Please design the pinion that drives a servo's output wheel. It turns on a fixed, hardened 2.000 mm pin (h5) in grease, both ways, at up to 187 rpm. Datum: the pin's axis, z = 0 at the output wheel's underside.

The output wheel has 43 teeth, module 0.4, 20°, profile shift -0.5, and lies from z = 0 to 5.0 at 11.0 mm centre distance. The torque comes in through a separate wheel, 14.7 mm across and 2.7 mm thick, from z = 5.3 to 8.0. You choose how the pinion carries it; the wheel's bore will follow your shape. Stalled, that is 1.04 N m, with 405 N at the output teeth.

Another gear ends at z = 0 below, and a bush face stands at z = 8.25 above. Play on the pin shows at the output, so keep it near 0.01 mm. We can't grind or hone a bore this small. 50,000 a year.

The centre distance gives the tooth count: 2 × 11.0 / 0.4 = 55, less 43, leaves 12. The wheel's shift of -0.5 calls for +0.5 here, which also keeps so small a pinion from being undercut. The tips are then 6.0 mm across and the roots 4.2 mm, with 1.1 mm of steel round the bore.

A wheel pressed on that wall would close the bore, and it couldn't be honed open again. So I hob the teeth over the whole 8.1 mm and turn them down to 5.2 mm over the last 2.8 mm. The wheel slips over this toothed stub and is bonded. Twelve teeth, 0.5 mm high over 2.7 mm, take the 1.04 N m at about 27 MPa.

That leaves 5.3 mm of full teeth for the 5 mm wheel, and 0.15 mm of end float. A 0.15 mm chamfer leads the teeth into mesh. The steel is 420, hardened for the 405 N tooth load. The bore is reamed to 2.01 mm beforehand and gauged afterwards.

CAD program (FreeCAD, mm):

```python
"""Pinion 3, drawn the other way up from the brief: the stub's end is at z = 0 here, and the output wheel's underside at z = 8.1."""

import math
import FreeCAD as App
import Part
from FreeCAD import Vector

STAGES = {1: (0.3, 9, 50, 0.5), 2: (0.3, 11, 49, 0.4), 3: (0.3, 12, 48, 0.5), 4: (0.4, 12, 43, 0.5)}
TOPPING = {1: 0.06, 2: 0, 3: 0, 4: 0}  # off a pinion's diameter, for a tip land of a quarter module
PINION_D = {k: m * (small + 2 + 2 * shift) - TOPPING[k] for k, (m, small, _, shift) in STAGES.items()}
PRESSURE_ANGLE = 20
THINNING = {1: (0.015, 0.045), 2: (0.015, 0.015), 3: (0.012, 0.012), 4: (0.01, 0.01)}
PINION_LENGTH = {1: 3.3, 2: 4.7, 3: 8.1}
TIP_CHAMFER = {1: 0.3, 2: 0.15, 3: 0.15}  # leads the teeth into mesh
STUB_LENGTH = {1: 1.1, 2: 1.6, 3: 2.8}
STUB_D = {1: 3.5, 2: 3.8, 3: 5.2}
GEAR_BORE = {1: 2.03, 2: 2.01, 3: 2.01}  # the slow gears run closest, since their play shows at the output; too small to grind, so reamed to size, hardened in vacuum and gauged
LEAD_IN = 0.15
ORIGIN, Z = Vector(0, 0, 0), Vector(0, 0, 1)


def toothed(teeth, module, shift, thinning, tip_d):
    """Involute teeth, the first on +X; tip_d tops them."""
    alpha = math.radians(PRESSURE_ANGLE)
    pitch_r = module * teeth / 2
    base_r, root_r = pitch_r * math.cos(alpha), pitch_r + module * (shift - 1.25)
    tip_r = tip_d / 2
    foot_r = max(base_r, root_r)

    def flank(r, side):
        roll = math.acos(min(base_r / r, 1))
        half = (math.pi / 2 + 2 * shift * math.tan(alpha) - thinning / module) / teeth + math.tan(alpha) - alpha - math.tan(roll) + roll
        return Vector(r * math.cos(half), side * r * math.sin(half), 0)

    step, waist_r = 360 / teeth, foot_r + 0.4 * (tip_r - foot_r)
    gap_middle = App.Rotation(Z, step / 2).multVec(Vector(root_r, 0, 0))
    next_root = App.Rotation(Z, step).multVec(flank(root_r, -1))

    # End to end, from the root before the tooth to the root of the next one
    tooth = []
    if root_r < base_r:
        tooth.append(Part.LineSegment(flank(root_r, -1), flank(foot_r, -1)).toShape())
    tooth.append(Part.Arc(flank(foot_r, -1), flank(waist_r, -1), flank(tip_r, -1)).toShape())
    tooth.append(Part.Arc(flank(tip_r, -1), Vector(tip_r, 0, 0), flank(tip_r, 1)).toShape())
    tooth.append(Part.Arc(flank(tip_r, 1), flank(waist_r, 1), flank(foot_r, 1)).toShape())
    if root_r < base_r:
        tooth.append(Part.LineSegment(flank(foot_r, 1), flank(root_r, 1)).toShape())
    tooth.append(Part.Arc(flank(root_r, 1), gap_middle, next_root).toShape())

    return Part.Face(Part.Wire([edge.rotated(ORIGIN, Z, k * step) for k in range(teeth) for edge in tooth]))


def pinion_teeth(stage):
    module, teeth, _, shift = STAGES[stage]
    return toothed(teeth, module, shift, THINNING[stage][0], PINION_D[stage])


def half_section(*points):
    """A section to revolve about Z, from (radius, z) points."""
    corners = [Vector(r, 0, z) for r, z in points]
    return Part.Face(Part.makePolygon(corners + corners[:1]))


def pinion(n):
    # Pinion n drives stage n + 1. Its teeth are topped at z = 0, where its wheel sits
    length, stub_r, tip_r, bevel = PINION_LENGTH[n], STUB_D[n] / 2, PINION_D[n + 1] / 2, TIP_CHAMFER[n]
    bore_r = GEAR_BORE[n] / 2
    gear = pinion_teeth(n + 1).extrude(Vector(0, 0, length))
    section = half_section(
        (bore_r, 0),
        (stub_r - LEAD_IN, 0),
        (stub_r, LEAD_IN),
        (stub_r, STUB_LENGTH[n]),
        (tip_r + bevel, STUB_LENGTH[n]),
        (tip_r + bevel, length - 2 * bevel),
        (tip_r - bevel, length),
        (bore_r, length),
    )
    # Revolved from the middle of a tooth gap, so that the seam splits no tooth
    blank = section.rotated(ORIGIN, Z, 180 / STAGES[n + 1][1]).revolve(ORIGIN, Z, 360)
    return gear.common(blank)


result = pinion(3)
Part.show(result)
```
